The float of a pool cleaner swings round its tube and also hinges up and down. The collar joins the two motions. Stations are in mm up the tube axis.

- Inner ring: a 56 mm journal from 106 to 149, slightly tapered, then 52 mm to 151.7. Its flange, 74 mm across, ends at 106.
- Swing: 90° to each side. A half wall on that flange, radii 34 to 37 and 8 mm high, has its ends 6.1 mm past the tube's centre plane, on the side away from the float.
- A fixed cover ends at 103; stay clear of it. A wheel hub, 56 mm across, starts at 152 and keeps the collar from lifting off.
- Float hinge: its axis lies across the tube, 59.5 mm from the tube axis, at 131. The float's hollow pin is 29.6 mm across, in a groove 37.3 mm outside and 17.6 mm wide. From 6.3 mm off its middle the pin flares, to 32.6 mm at each end of the groove. The slot for a neck is 12.6 mm wide. Its ends are the stops of the hinge: they meet a neck 23 mm deep when the float points 64° down the tube or 24° up it, from square to the tube.
- A hand at the float, 135 mm beyond the hinge, lifts or pushes sideways with 50 N.
- Sun and chlorine.
- 30,000 a year.

It is an ASA injection moulding, because it sits in the sun and takes a bending load. A slightly conical shell, 82 mm across at its foot with a 2.3 mm wall, covers an inner sleeve that runs on the journal with 0.3 mm of play. Two ribs join shell and sleeve behind the lug. They stiffen its root, and their feet meet the half wall as swing stops. The top closes in to a 52.6 mm hole, so that it catches under the hub.

The lug is a ring, 36.4 mm outside and 17 mm wide, that fills the float's groove with play. Two slides form it. Its neck is 12 mm thick, all that the slot allows, and 23 mm deep. Three 2 mm holes core it out.

A sideways push is the worst case: 50 N × 155 mm on a net 17 by 12 mm section makes 19 MPa. ASA bears that for a moment, but not as a lasting load. A 1 mm fillet eases the root.

CAD program (FreeCAD, mm):

```python
"""Float collar."""

import math
import FreeCAD as App
import Part
from FreeCAD import Vector

PLAY = 0.3  # a side, so that sand washes out
DRAFT = 0.6
SLOPE = math.tan(math.radians(DRAFT))
LEAD = 0.5  # lead-in chamfers
S_NECK = 103
S_SHOULDER = 147
S_HUB = 152
SLEEVE_WALL = 1.6  # at its tip
COLLAR_D, COLLAR_TOP_D, COLLAR_WALL, COLLAR_EDGE, COLLAR_GAP = 82, 71, 2.3, 4, 1
KEY_RING_D = 56
KEY_RING_NECK_D = 52
KEY_RING_T = 3
STOP_RIB_T = 2.2
STOP_RIB_Y = 5
HINGE_R, S_HINGE = 59.5, 131
LUG_T, LUG_FILLET = 12, 1
LUG_D, LUG_W, LUG_FLARE, LUG_NECK = 36.4, 17, 1.5, 23
LUG_CORE_D, LUG_CORE_R, LUG_CORE_AT = 2, 19.5, 19  # three holes core the neck out
TRUNNION_D = 29.6


def polar(r, degrees):
    return r * math.cos(math.radians(degrees)), r * math.sin(math.radians(degrees))


def polygon(*points):
    """A flat face with these corners."""
    return Part.Face(Part.makePolygon([*points, points[0]]))


def turned(*points):
    """A half section (radius, height), revolved about Z."""
    half = polygon(*[Vector(r, 0, z) for r, z in points])
    return half.revolve(Vector(0, 0, 0), Vector(0, 0, 1), 360)


S_RING_TOP = S_SHOULDER + 2
S_COLLAR = S_NECK + COLLAR_GAP
S_COLLAR_TOP = S_HUB - 2 * PLAY

foot, under, outer = S_NECK + KEY_RING_T, S_RING_TOP + 0.2, COLLAR_D / 2
bore = KEY_RING_D / 2 + PLAY
grow = (under - foot) * SLOPE
eye, ring, neck, edge = TRUNNION_D / 2 + PLAY, LUG_D / 2, LUG_T / 2, LUG_W / 2

half = ((eye + 0.05, neck), (eye + LUG_FLARE, edge), (ring - 0.15, edge))
lug = turned((eye, 0), *half, (ring, 0), *[(r, -y) for r, y in reversed(half)])
lug = lug.rotated(Vector(0, 0, 0), Vector(1, 0, 0), 90)
web = Part.makeBox(HINGE_R - outer + 6, LUG_T, LUG_NECK, Vector(0, -neck, -LUG_NECK / 2))
web = web.cut(Part.makeCylinder(ring - 1, LUG_T + 2, Vector(0, -neck - 1, 0), Vector(0, 1, 0)))
for k in (-1, 0, 1):
    x, z = polar(LUG_CORE_R, k * LUG_CORE_AT)
    web = web.cut(Part.makeCylinder(LUG_CORE_D / 2, LUG_T + 2, Vector(x, -neck - 1, z), Vector(0, 1, 0)))
lug = lug.fuse(web).removeSplitter().translated(Vector(-HINGE_R, 0, S_HINGE))

collar = Part.makeCone(outer, COLLAR_TOP_D / 2, S_COLLAR_TOP - S_COLLAR, Vector(0, 0, S_COLLAR))
collar = collar.makeFillet(COLLAR_EDGE, [e for e in collar.Edges if e.BoundBox.ZMin > S_COLLAR_TOP - 0.1])
collar = collar.fuse(lug).removeSplitter()
# The four edges where the neck of the lug meets the collar
root = [e for e in collar.Edges
        if all(abs(abs(v.Z - S_HINGE) - LUG_NECK / 2) < 0.01 and -outer < v.X < 0 for v in e.Vertexes)]
collar = collar.makeFillet(LUG_FILLET, root)
collar = collar.cut(turned(
    (0, S_COLLAR), (outer - COLLAR_WALL, S_COLLAR), (COLLAR_TOP_D / 2 - COLLAR_WALL + 0.3, under),
    (bore + SLEEVE_WALL + grow, under), (bore + SLEEVE_WALL, foot),
    (bore + LEAD, foot), (bore, foot + LEAD), (bore - grow, under), (KEY_RING_NECK_D / 2 + PLAY, under),
    (KEY_RING_NECK_D / 2 + PLAY, S_COLLAR_TOP), (0, S_COLLAR_TOP)))

# Two ribs behind the lug; their feet meet the ends of the half wall on the inner ring
y = -2 * STOP_RIB_Y
slab = polygon(
    Vector(2 - outer, y, foot + PLAY), Vector(-bore - LEAD, y, foot + PLAY),
    Vector(-bore - LEAD, y, under), Vector(1.8 - COLLAR_TOP_D / 2, y, under),
).extrude(Vector(0, 4 * STOP_RIB_Y, 0))
tip, root = STOP_RIB_T / 2, STOP_RIB_T / 2 + grow
ribs = []
for y in (STOP_RIB_Y, -STOP_RIB_Y):
    rib = polygon(Vector(0, y - tip, foot), Vector(0, y + tip, foot),
                  Vector(0, y + root, under), Vector(0, y - root, under))
    ribs.append(rib.extrude(Vector(-outer, 0, 0)).common(slab))

result = collar.multiFuse(ribs).removeSplitter()
Part.show(result)
```
